A driverless assembly vehicle has two lengthwise frame beams, 200 mm high and rounded to a radius of 16 mm at their corners, with 800 mm between their inner faces. Four identical members tie them together, and this is that member. Datum: its middle, x across the vehicle.

- Castors swivel 300 mm outboard of each lengthwise beam's centre. Their wheels trail by 45 mm, so they push up with as much as 18 kN at up to 345 mm. Take the resulting 6.2 kN m as bending in the vertical plane.
- Cables may have to pass fore and aft at mid-height, at x = -200, 0 and 200, each place ready for a push-in bush for a 50 mm hole.
- A scanner may stand on top and a floor sensor hang below, each on two M6 screws at x = ±60 on the centreline.
- A sensor lead passes vertically through bushes for 14 mm holes at x = 130, 14 mm off the centreline.
- Indoors. 160 a year.

The tie has to carry bending and take welds all round, so I use the closed section that suits 200 mm high neighbours: S355 box, 200 x 80 with 8 mm walls, sawn square to 800. Its top and bottom walls meet the neighbours' rounded corners, across a gap that opens from 2 mm inside to 16 mm outside. These two walls carry most of the bending, so the weld there must fill the whole groove; a plain fillet won't do.

Its section modulus is about 186,000 mm³, so 6.2 kN m gives 33 MPa. The three 50 mm ducts go through the side walls at mid-height, where bending stress is lowest, and cost almost nothing.

The sensor screws need no nuts inside a closed tube: M6 is tapped straight into the 8 mm wall, top and bottom. Each wall is drilled and tapped from its own side, as a 5 mm drill would wander across the 184 mm between them. The 14 mm lead hole also goes through both walls.

All four beams get every hole, though not every position uses them. One drawing and one drill setting are worth more than a few saved holes, and any beam fits any of the four places.

CAD program (build123d, mm):

```python
"""Cross beam."""

from build123d import *

BEAM = (80, 200, 8, 16)  # EN 10219 box: wide, high, wall, corner
BEAM_X = 440
BEAM_IN = BEAM_X - BEAM[0] / 2
DUCT = 50
CROSS_DUCTS = (-200, 0, 200)
GROMMET = (14, 10, 9)
SENSOR_HOLES, SENSOR_DUCT = [(-60, 0), (60, 0)], (130, 14)
CUT = Mode.SUBTRACT
STANDING = (Align.CENTER, Align.CENTER, Align.MIN)
HANGING = (Align.CENTER, Align.CENTER, Align.MAX)


def both(half, middle=0):
    return (middle - half, middle + half)


def boss(diameter, ends, points=((0, 0),), plane=Plane.XY, mode=Mode.ADD):
    """Round pads or bores, square to a plane, between two heights above it."""
    with Locations(*[plane.location * Pos(x, y, min(ends)) for x, y in points]):
        Cylinder(diameter / 2, abs(ends[1] - ends[0]), align=STANDING, mode=mode)


def face_at(face):
    return face if isinstance(face, Plane) else Plane.XY.offset(face)


def holes(diameter, points, face, depth, mouth=0):
    """Holes into a face (a plane or a height), with a 90 degree mouth if one is given."""
    boss(diameter, (-depth, 0), points, face_at(face), CUT)
    if mouth:
        with Locations(*[face_at(face).location * Pos(x, y) for x, y in points]):
            Cone(diameter / 2, mouth / 2, (mouth - diameter) / 2, align=HANGING, mode=CUT)


def box_section(section, ends, plane=Plane.YZ):
    wide, high, wall, corner = section
    with BuildSketch(plane.offset(ends[0])) as tube:
        RectangleRounded(wide, high, corner)
        RectangleRounded(wide - 2 * wall, high - 2 * wall, corner - wall, mode=CUT)
    extrude(tube.sketch, ends[1] - ends[0])


with BuildPart() as part:
    box_section(BEAM, both(BEAM_IN))
    holes(DUCT, [(x, 0) for x in CROSS_DUCTS], Plane.XZ.offset(BEAM[0] / 2), BEAM[0])
    holes(6, SENSOR_HOLES, BEAM[1] / 2, BEAM[1])
    holes(GROMMET[0], [SENSOR_DUCT], BEAM[1] / 2, BEAM[1])

result = part.part
```
